Please design the carrier for the avionics inside our spraying drone's body. Measure from the craft's centre, nose toward -y.

Four posts with M3 threads stand level at 97 mm from the centre, on the x and y axes. On top go, on adhesive pads: the flight controller, 40 x 56 mm (x by y), at the centre; the power module, 34 x 50, at x = -66; the radio, 28 x 44, at x = 66; and the satellite receiver with compass, on a 44 mm round foot, at y = -128, as far as we can get it from the battery current. Together they weigh 170 g. Signal leads go down past the carrier on the four diagonals, 58 mm out. The body's walls are 123 mm from the centre at the sides and 170 at nose and tail.

The blades shake it at 57 to 133 Hz, and the gyroscopes must not see a resonance there. One per craft, 2,000 a year.

Stiffness and low mass decide this piece, and the compass wants nothing magnetic near it. A flat 2.5 mm sheet of 5052 aluminium, laser-cut, gives all three without a tool.

The plan is a cross whose limbs run straight to the four posts, so the power module and the radio sit close to a post, and the flight controller where the limbs cross, 97 mm from each post. The side limbs are 44 mm wide to carry the modules' pads. The open corners between the limbs let the signal leads down. I estimate the first resonance at over 200 Hz, clear of the 133 Hz limit, but only if the posts keep the limbs' ends from tilting: the two crossed spans of 194 mm then give 182 N/mm under about 0.10 kg, or 215 Hz. With ends free to tilt they give 46 N/mm under 0.13 kg, or 95 Hz, which is inside the band. A tap test in the body, with all units on, must confirm it; if it finds a resonance in the band, the sheet must be 4 mm thick, which gives about 170 Hz even with tilting ends.

Only the receiver overhangs. Its centre is 31 mm beyond the front post, on a tongue that widens to 46 mm under the foot. A 26 mm window there takes weight off the free end and still leaves a ring for the pad. The outline's corners are rounded 6 mm, and the four screw holes are 3.4 mm.

The model, in build123d:

```python
"""Deck."""

from build123d import *

CLEAR = {3: 3.4, 4: 4.5, 5: 5.5, 6: 6.6}  # clearance holes
DECK_T = 2.5
DECK_POST_R = 97
DECK_POSTS = [(DECK_POST_R, 0), (0, DECK_POST_R), (-DECK_POST_R, 0), (0, -DECK_POST_R)]
COMPASS_Y = -128  # on a tongue in the nose, far from the battery's and the rotors' current
DECK_HALF = [(12, COMPASS_Y - 23), (23, COMPASS_Y - 12), (23, -112), (16, -100), (16, -38), (32, -22), (90, -22), (104, -10), (104, 10), (90, 22), (32, 22), (16, 38), (16, 92), (8, 104)]
DECK_WINDOW = 26  # it lightens the tongue
CUT = Mode.SUBTRACT


def both_sides(half):
    return [*half, *((-x, y) for x, y in reversed(half))]


with BuildPart() as deck:
    with BuildSketch() as plan:
        Polygon(*both_sides(DECK_HALF), align=None)
        fillet(plan.vertices(), 6)
        with Locations(*DECK_POSTS):
            Circle(CLEAR[3] / 2, mode=CUT)
        with Locations((0, COMPASS_Y)):
            Circle(DECK_WINDOW / 2, mode=CUT)
    extrude(amount=DECK_T)

result = deck.part
```
